- Houses the turning nut of a hand dial that pushes a shadow mask into a vacuum chamber, 1.25 mm a turn, to be set within 0.1 mm. The barrel itself stands in room air.
- Datum: the face of the mounting plate, on the rod's axis; z outward.
- The plate has a centring spigot, 23.9 mm across and 1.9 mm high. The plate is 16 mm thick. Through its holes one reaches three M4 threads, 10 mm deep, in the housing behind it, on a 34 mm circle at 30°, 150° and 270°.
- Two ball bearings, 15 × 24 × 5 mm, carry the nut at z = 2 to 7 and 40 to 45. The nut's collar and a circlip enclose them from outside.
- Air pressure and the spring of a bellows pull the rod inward with up to 25 N; the hand pushes both ways.
- The dial, 58 mm across, turns from z = 45.5 on. A fixed index bar, 12 mm wide, reads it. Its inner face lies 32 mm off the axis, with M3 screws at z = 10 and 24.
- Five a year.

Any end play of the nut would show at the mask's edge, so the barrel has to hold both bearings firmly and in line. It is turned from 304L with a 23.99 mm seat in each end, slightly under the bearings' 24 mm, so that the outer rings cannot creep. Between the seats the bore narrows to 20 mm. Its two shoulders touch only the outer rings, and each takes the thrust in one direction; the outer one carries the steady pull of up to 25 N.

The lower seat is 7 mm deep for a 5 mm bearing. The extra 2 mm drops over the plate's spigot and centres the barrel.

The barrel is 45 mm long, which ends it flush with the outer bearing. Three M4 × 55 screws reach 8 mm into the housing; 7.5 mm counterbores, 14 mm deep, keep their heads clear of the dial.

The outside is 66 mm, so that a milled flat 32 mm off the axis can carry the index bar 3 mm clear of the dial.

The part in FreeCAD (millimetres):

```python
"""Mask barrel."""

import FreeCAD as App
import Part
from FreeCAD import Vector
from math import cos, radians, sin

CLEAR = {2: 2.4, 2.5: 2.9, 3: 3.4, 4: 4.4, 5: 5.5, 6: 6.7, 8: 8.4, 10: 11, 12: 14, 20: 22}
MASK_BARREL_L = 45
MASK_CIRCLE = 34
MASK_PILOT = 2
MASK_GRIP = 31
BEARINGS = {"685": (5, 6.9, 11, 5), "608": (8, 12.5, 22, 7), "6802": (15, 17.9, 24, 5), "6002": (15, 20.4, 32, 9)}  # bore, between the rings, outside, width


def polar(r, angle):
    return r * cos(radians(angle)), r * sin(radians(angle))


def circle(d, count, start=0):
    return [polar(d / 2, start + 360 * k / count) for k in range(count)]


def rod(d, a, b):
    a, b = Vector(*a), Vector(*b)
    return Part.makeCylinder(d / 2, (b - a).Length, a, b - a)


def disc(d, z0, z1, x=0, y=0):
    return Part.makeCylinder(d / 2, z1 - z0, Vector(x, y, z0))


def block(x0, x1, y0, y1, z0, z1):
    return Part.makeBox(x1 - x0, y1 - y0, z1 - z0, Vector(x0, y0, z0))


MASK_SCREWS = circle(MASK_CIRCLE, 3, 30)
INDEX_Y = 32
INDEX_SCREWS = (10, 24)

seat, width, end = BEARINGS["6802"][2] - 0.01, BEARINGS["6802"][3], MASK_BARREL_L  # seats N7

barrel = disc(66, 0, end)
rim = [e for e in barrel.Edges if e.BoundBox.ZMin > end - 0.01]
barrel = barrel.makeChamfer(2, rim)

barrel = barrel.cut(disc(20, 0, end))
barrel = barrel.cut(disc(seat, 0, MASK_PILOT + width))
barrel = barrel.cut(disc(seat, end - width, end))

for x, y in MASK_SCREWS:
    barrel = barrel.cut(disc(CLEAR[4], 0, end, x, y))
    barrel = barrel.cut(disc(7.5, MASK_GRIP, end, x, y))

barrel = barrel.cut(block(-20, 20, INDEX_Y, 40, 0, end))
for z in INDEX_SCREWS:
    barrel = barrel.cut(rod(3, (0, INDEX_Y - 8, z), (0, INDEX_Y, z)))

result = barrel.removeSplitter()
Part.show(result)
```
